This cover closes the right rear corner of a scrubber's tank and hides a flat camera cable, 1.5 mm thick. Take as datum the point where the flush flank and rear planes would meet at the cover's lower edge. The rear plane is upright; the flank leans in by 2.6 degrees toward the top and by 2.6 degrees toward the rear. The tank's seat lies 5 mm inside both planes, with its corner rounded to 61 mm. A side housing ends 96 mm ahead of the datum, a steel column begins 147 mm inboard, and the tank's top is 252 mm up; the lower edge and the top both rise rearward by 3.2 degrees. Two M4 inserts sit in the flank 80 mm ahead, 12 and 215 mm up, each under a nylon spacer washer 2 mm thick. It gets splashed and knocked, and 800 are needed a year.

At 800 a year, one plain bend doesn't justify an injection mould. The cover is cut from 3 mm ABS sheet and bent hot over a form.

The 5 mm between seat and flush planes divides into 3 mm of sheet and a 2 mm gap, which the 1.5 mm cable needs. The outside of the bend is therefore 61 + 5 = 66 mm in radius, and runs parallel to the tank. The cover stops 2 mm behind the housing, 8 mm short of the column and 1 mm under the tank's top, so it touches none of them.

Two 4.5 mm holes take the M4 screws, and the spacer washers keep the 2 mm gap there. Both are in the flank, so the rear edge is free and relies on the bend for its stiffness, which is too little: with 250 mm of height and 2200 N/mm² for ABS, 1 N along the edge moves it by about 1.5 mm. The cable has only 0.5 mm to spare, so with the sheet alone even a light knock would land on it. Two ABS strips, 2 mm thick, 10 mm wide and about 198 mm long, are therefore bent over the same form and solvent-welded inside, from the rear edge round the bend to the front edge. They are as thick as the gap, so a knock goes through them into the tank. Between them is a 20 mm lane for the cable, which comes through a 16 mm hole in the column and runs 80 mm above the datum at the corner, 6 mm lower at the column. Across the lane, 100 N on 30 mm of its length bends the sheet by about 0.1 mm.

CAD program (CadQuery, mm):

```python
"""Right corner, drawn where it sits on the machine: x = 0 is the machine's middle and its right side is -x, y runs rearward and z is up.
The brief's datum lies at (-322, 1150, 730). The cover is built for the left side and mirrored."""

import math
import cadquery as cq

CLEAR = {3: 3.4, 4: 4.5, 5: 5.5, 6: 6.6, 8: 9, 10: 11}  # ISO 273 medium
TANK_FRONT = 513
TANK_BACK = 1150
TANK_TOP, RAKE = 946, 3.2  # the tank's top at its front; it rises rearward by this angle
PANEL_WALL = 3
HOUSING_Y, HOUSING_Z, HOUSING_X, HOUSING_LEAN = (792, 1054), 710, 339, 0.045
CORNER_SCREWS = [(1070, 945), (1070, 742)]
CORNER_R, COVER_GAP = 66, 2  # the cover stands off the tank, and the camera's flat cable runs behind it
CABLE_UP, CABLE_LANE, STRIP_WIDE = 100, 20, 10  # the cable's middle over the plane CORNER; its lane between two strips that bear on the tank
COLUMN_HALF = 175


def flank_x(y, z):
    return HOUSING_X - HOUSING_LEAN * (y - HOUSING_Y[0] + z - HOUSING_Z)


def top_z(y, by=0):
    """The height of the tank's top, after it has gone down square to itself by so much."""
    rake = math.radians(RAKE)
    return TANK_TOP + (y - TANK_FRONT) * math.tan(rake) - by / math.cos(rake)


def waist_z(y):
    """The height of the housings' lower edge."""
    return HOUSING_Z + (y - HOUSING_Y[0]) * math.tan(math.radians(RAKE))


CORNER = cq.Plane((flank_x(TANK_BACK, HOUSING_Z), TANK_BACK, HOUSING_Z), (1, 0, HOUSING_LEAN), (-HOUSING_LEAN, 0, 1))


def corner_core(inset, up, height):
    """All that lies inside the rounded corner, its side and back faces moved inward by the inset."""
    slant = math.hypot(1, HOUSING_LEAN)
    r = CORNER_R - inset
    u, v = CORNER_R * (HOUSING_LEAN - slant), -CORNER_R  # the middle of the rounding
    return (
        cq.Workplane(CORNER)
        .workplane(offset=up)
        .moveTo(-440, -inset)
        .lineTo(u, -inset)
        .tangentArcPoint((u + r / slant, v + r * HOUSING_LEAN / slant), relative=False)
        .lineTo(HOUSING_LEAN * 440 - inset * slant, -440)
        .lineTo(-440, -440)
        .close()
        .extrude(height)
    )


def corner_cover():
    cover = corner_core(0, -60, 400).cut(corner_core(PANEL_WALL, -60, 400))
    for up in (CABLE_UP - CABLE_LANE / 2 - STRIP_WIDE, CABLE_UP + CABLE_LANE / 2):  # strips under and over the cable, solvent-welded inside
        strip = corner_core(PANEL_WALL, up, STRIP_WIDE).cut(corner_core(PANEL_WALL + COVER_GAP, up, STRIP_WIDE))
        cover = cover.union(strip)

    # between the housings' lower edge and 1 under the tank's top
    front, back = HOUSING_Y[1] + 2, 1200
    bounds = (
        cq.Workplane("YZ", origin=(COLUMN_HALF + 8, 0, 0))
        .polyline([(front, waist_z(front)), (back, waist_z(back)), (back, top_z(back, 1)), (front, top_z(front, 1))])
        .close()
        .extrude(400 - COLUMN_HALF - 8)
    )
    cover = cover.intersect(bounds)

    # screw holes, square to the side housing's face
    for y, z in CORNER_SCREWS:
        flank = cq.Plane((flank_x(y, z), y, z), (-HOUSING_LEAN, 1, 0), (1, HOUSING_LEAN, HOUSING_LEAN))
        cover = cover.cut(cq.Workplane(flank).workplane(offset=2).circle(CLEAR[4] / 2).extrude(-7))
    return cover


result = corner_cover().mirror("YZ")
```
